- What it does: the outer skin of a float that slides endwise into a pool robot's handle and holds the handle upright in water.
- Each float must displace at least 0.6 litre.
- Datum: the handle's pivot; x along the arms, y outward from the middle, z across, in mm.
- The passage starts at an end wall at y 66.5. Its outline there has corners at (186, 0), (243.6, ±68.3) and (271.7, 0) in x and z, with radii of 19, 9 and 59. It widens by 1.4 a side to y 192. From there to the handle's outer face at y 205 the float passes through a cover's rim, which is only 0.1 to 0.3 a side larger than the outline at the end wall.
- The passage is open on the side away from the pivot, |z| under 50, where the float shows and fingers pull it out.
- A 2 mm cap closes the inner end, between y 66.5 and 68.5. It is welded on.
- A closed-cell foam core fills the inside and backs the walls.
- Water to 5 m deep; sun.
- 40,000 a year.

Volume comes first, so the float takes the passage's own outline, 0.2 mm smaller at the inner end. At about 5,060 mm² mean section and 137 mm length it displaces 0.69 litre.

- ASA stands the sun, and suits a welded joint if the cap is ASA too.
- It is a deep cup with 2 mm walls, open at y 68.5. The foam behind the walls helps them against 0.5 bar.
- The cup narrows by 0.6° toward its closed outer end. That lets it leave a plain two-part mould, parted at the mouth. It does not ease the float out, as the wide end leaves last: the passage widens ahead of that end, and the cover's rim clears it by about 0.3 mm a side.
- A finger groove about 8 mm deep runs along the crest on the open side, so a wet hand can draw the float out.
- The outer end is a shallow ridge that stands out to y 207.

The part in CadQuery (millimetres):

```python
"""Float shell. Outward is -y here: the mouth lies at y = -68.5 and the ridge's top at y = -207."""

import math
import cadquery as cq

DRAFT = 0.6  # degrees, on every moulded wall
LEAN = math.tan(math.radians(DRAFT))
HANDLE_Y = 205
SLEEVE = [(171, 0, 30), (247, -90, 20), (284, 0, 70), (247, 90, 20)]
SLEEVE_Y = 62
SLEEVE_FLOOR = SLEEVE_Y + 4.5  # inside of the passage's end wall
FLOAT_INSET, FLOAT_Y = 11.6, SLEEVE_FLOOR + 2
FLUTE_X = 281
FLUTE_D = 54


def contour(corners, height, grow=0.0):
    """A closed outline through convex corners (x, y, radius), moved outward by grow."""
    points = [cq.Vector(x, y) for x, y, _ in corners]
    outline = cq.Workplane("XZ", origin=(0, -height, 0))
    for k, corner in enumerate(corners):
        a = (points[k] - points[k - 1]).normalized()
        b = (points[(k + 1) % len(points)] - points[k]).normalized()
        out = cq.Vector(a.y + b.y, -a.x - b.x)
        tip = points[k] + out * (grow / (1 + a.dot(b)))
        turn = a.getAngle(b)
        radius = corner[2] + grow
        reach = radius * math.tan(turn / 2)
        start, end = tip - a * reach, tip + b * reach
        middle = tip - out.normalized() * (radius / math.cos(turn / 2) - radius)
        outline = outline.lineTo(start.x, start.y) if k else outline.moveTo(start.x, start.y)
        outline = outline.threePointArc((middle.x, middle.y), (end.x, end.y))
    return outline.close().val()


def drafted(corners, h0, h1, grow=0.0):
    """An outline extruded from h0, narrowing toward h1 by the draft."""
    wires = [contour(corners, h0, grow), contour(corners, h1, grow - LEAN * abs(h1 - h0))]
    return cq.Workplane(obj=cq.Solid.makeLoft(wires, True))


def float_flute(wall=0.0):
    """The finger groove along a float's crest."""
    return (
        cq.Workplane("XY", origin=(FLUTE_X, 0, 0))
        .polyline([(0, -60), (FLUTE_D / 2 - 2 + wall, -60), (FLUTE_D / 2 + wall, -210), (0, -210)])
        .close()
        .revolve(360, (0, 0, 0), (0, 1, 0))
    )


def float_body(wall=0.0):
    """A float from its open end to the ridged outer end."""
    body = drafted(SLEEVE, FLOAT_Y - bool(wall), 215, -FLOAT_INSET - wall)
    ridge = (
        cq.Workplane("YZ", origin=(150, 0, 0))
        .polyline([(-60, -80), (-60, 80), (wall - HANDLE_Y + 2.5, 80), (wall - HANDLE_Y - 2, 0), (wall - HANDLE_Y + 2.5, -80)])
        .close()
        .extrude(150)
    )
    return body.intersect(ridge).cut(float_flute(wall))


result = float_body().cut(float_body(2))
```
